- Holds a gearmotor under a beam, in line with a wheel's axle. Motor and bracket must come out together, straight down, while the axle stays in place.
- Datum: drive axis at the gearhead's face, x toward the wheel.
- Gearhead: 28 mm pilot, 2 long; four M4 threads, 8 deep, on a 35 circle, at 45° to the vertical.
- Beam: flat seat 24 above the axis, 64.2 wide, with M5 screws at x = 16 and 30, 25 each side of the axis.
- Coupling, 30 across: the motor's half ends at x = 25; the half that stays fills x = 25 to 47. A bearing housing begins at x = 49.
- The opening below is 68 wide.
- Torque up to 8 N m either way; the motor weighs 0.93 kg.
- 80 a year, indoors.

Taking the motor out downwards decides the shape. The foot lies above the coupling and has to pass the half that stays behind, so it is forked: a gap 34 mm wide from x = 18 clears the 30 mm coupling by 2 mm each side. A closed foot would catch on it.

The bracket is milled from 6061 angle, with both legs 6 mm thick. That leaves 3 mm between the foot and the motor's half of the coupling, and gives an M4 × 12 screw 6 mm of thread in the gearhead.

The foot is 64 mm wide, so it registers in the seat and still passes the 68 mm opening. At 8 N m the screws, 50 mm apart, see 160 N a side, or 80 N each.

The upright is bored 28 mm for the pilot, which centres the motor; the M4 holes have clearance. Its two free corners are cut off by 12 mm.

The part in build123d (millimetres):

```python
"""Motor bracket, drawn upside down: the foot's seat face, uppermost in use, lies on z = -24. The gearhead lies against x = 0."""

from build123d import *

CLEARANCE = 40
FLOOR_T = 10
FLOOR_Z = CLEARANCE + FLOOR_T
SEAT_DEPTH = 2
SIDES = (-1, 1)
WHEEL_R = 72
LEAD = 0.5  # lead-in chamfers
AXIS_H = WHEEL_R - FLOOR_Z + SEAT_DEPTH
FOOT_W = 64
FOOT_SCREW_Y = 25
BRACKET_L, BRACKET_H, BRACKET_T, BRACKET_CUT = 38, 48, 6, 12  # from an angle 50 x 40 x 8, milled square outside
BRACKET_GAP, BRACKET_GAP_FROM, BRACKET_GAP_R = 34, 18, 9  # the foot is forked, and so drops past the coupling
BRACKET_SCREWS = [(x, sy * FOOT_SCREW_Y) for x in (16, 30) for sy in SIDES]
MOTOR_PILOT_D = 28
MOTOR_CIRCLE = 35
CLEAR = {3: 3.4, 4: 4.5, 5: 5.5, 6: 6.6}

with BuildPart() as bracket:
    with BuildSketch(Plane.YZ) as upright:
        with Locations((0, -AXIS_H)):
            Rectangle(FOOT_W, BRACKET_H, align=(Align.CENTER, Align.MIN))
        chamfer(upright.vertices().group_by(Axis.Y)[-1], BRACKET_CUT)
        Circle(MOTOR_PILOT_D / 2, mode=Mode.SUBTRACT)
        with PolarLocations(MOTOR_CIRCLE / 2, 4, 45):
            Circle(CLEAR[4] / 2, mode=Mode.SUBTRACT)
    extrude(amount=BRACKET_T)
    chamfer(bracket.edges().group_by(Axis.X)[0].filter_by(GeomType.CIRCLE).sort_by(SortBy.RADIUS)[-1], LEAD)
    with BuildSketch(Plane.XY.offset(-AXIS_H)):
        Rectangle(BRACKET_L, FOOT_W, align=(Align.MIN, Align.CENTER))
        with Locations((BRACKET_GAP_FROM, 0)):
            RectangleRounded(BRACKET_L, BRACKET_GAP, BRACKET_GAP_R, align=(Align.MIN, Align.CENTER), mode=Mode.SUBTRACT)
        with Locations(*BRACKET_SCREWS):
            Circle(CLEAR[5] / 2, mode=Mode.SUBTRACT)
    extrude(amount=BRACKET_T)

result = bracket.part
```
